Design the lowest cold screen of a nitrogen trap, the one that faces the oil pump. Datum: the foot of the vessel's stainless sleeve, z = 0, bore 480.

- Nitrogen wets the sleeve's far side from z = 10 upward. A weld runs round it at z = 3; keep off it.
- Four copper bars, 3 thick and 90° apart, pass outward under the sleeve between z = -4 and 0.
- A ring screen above has its rim at radius 191, z = 38. The next opening above that has radius 200, at z = 219. No straight line from the pump may pass outside the ring screen and through that opening.
- The warm flange below reaches z = -79 at radius 233. Stay 4 mm clear.

Up to 105 W may flow through the screen into the sleeve. Joints must not foul the vacuum. Condensed oil must drain to the pump. 60 a year.

Heat flow calls for copper, and a deep round pan in soft 0.8 mm sheet is spun. At 105 W the wall loses 105 × 0.08 m / (1,196 mm² × 400 W/m·K) = 18 K at most.

The floor lies at z = -76 with a hole of radius 180. A line through it and past the ring screen is at 191 + (11/114) × 181 = 208 when it reaches the upper opening of 200, so it is stopped. The floor slopes 15° to the hole and drains there.

The wall stands 1.5 off the sleeve and steps out to touch it only from z = 17 to 29. That is above the weld and near the bottom of the wetted height, so it stays cold until the vessel is almost empty.

A stiff rim would not follow the sleeve closely enough for brazing. It is slit into 24 tabs that give. Four of the 6 mm slits run deeper and pass the bars, with 0.5 below them.

The model, in CadQuery:

```python
"""Lower screen. Here z = 0 is the top of the floor at the hole, 76 below the foot of the sleeve."""

from math import radians, tan
import cadquery as cq

VESSEL_BORE_R = 240
VESSEL_Z = 205
VESSEL_HALF = 81
SLEEVE_PROUD = 3
SCREEN_T = 0.8
SCREEN_BEND = 4
SCREEN_LAND = 6
LOWER_HOLE_R, LOWER_Z, LOWER_CONE, LOWER_H = 180, 45, 15, 105
TAB_LAP, TAB_H, TAB_STEP, SLITS, SLIT_W = 12, 18, 1.5, 24, 6
BAR_PLAY = 0.5
BAR_NIB = 4
LOWER_R = VESSEL_BORE_R - TAB_STEP - SCREEN_T
SLEEVE_H = 2 * (VESSEL_HALF + SLEEVE_PROUD)
SLEEVE_Z = VESSEL_Z - SLEEVE_H / 2
SLIT_FLOORS = [LOWER_H - TAB_H if n % (SLITS // 4) else SLEEVE_Z - BAR_NIB - BAR_PLAY - LOWER_Z for n in range(SLITS)]


def lower_cone_z(r):
    return (r - LOWER_HOLE_R - SCREEN_LAND) * tan(radians(LOWER_CONE))


def lower_screen_line():
    """Only the stepped-out rim touches the sleeve, at its wet foot and clear of its weld."""
    tab = LOWER_R + TAB_STEP
    # The line runs on past the hole and the rim, and closes along the axis
    corners = [(0, 0), (LOWER_HOLE_R + SCREEN_LAND, 0), (LOWER_R, lower_cone_z(LOWER_R)),
               (LOWER_R, LOWER_H - TAB_H), (tab, LOWER_H - TAB_LAP), (tab, 2 * LOWER_H), (0, 2 * LOWER_H)]
    line = cq.Wire.makePolygon([cq.Vector(r, z, 0) for r, z in corners], close=True)
    bends = [v for v in line.Vertices() if v.X > 1 and v.Y < LOWER_H]
    return line.fillet2D(SCREEN_BEND, bends)


inside = lower_screen_line()
outside = inside.offset2D(SCREEN_T)[0]

# The sheet between the two lines, trimmed to the hole and the top of the rim
section = (
    cq.Sketch()
    .face(outside)
    .face(inside, mode="s")
    .push([(VESSEL_BORE_R, 0)])
    .rect(2 * (VESSEL_BORE_R - LOWER_HOLE_R), 2 * LOWER_H, mode="i")
    .reset()
)

screen = cq.Workplane("XZ").placeSketch(section).revolve(360, (0, 0, 0), (0, 1, 0))

# The rim is slit into tabs that give to the sleeve's bore; four deeper slits pass the bars' nibs
for n, floor in enumerate(SLIT_FLOORS):
    slit = (
        cq.Workplane("XY")
        .box(SLIT_W, SLIT_W, LOWER_H, centered=(True, True, False))
        .translate(((LOWER_R + VESSEL_BORE_R) / 2, 0, floor))
        .rotate((0, 0, 0), (0, 0, 1), n * 360 / SLITS)
    )
    screen = screen.cut(slit)

result = screen
```
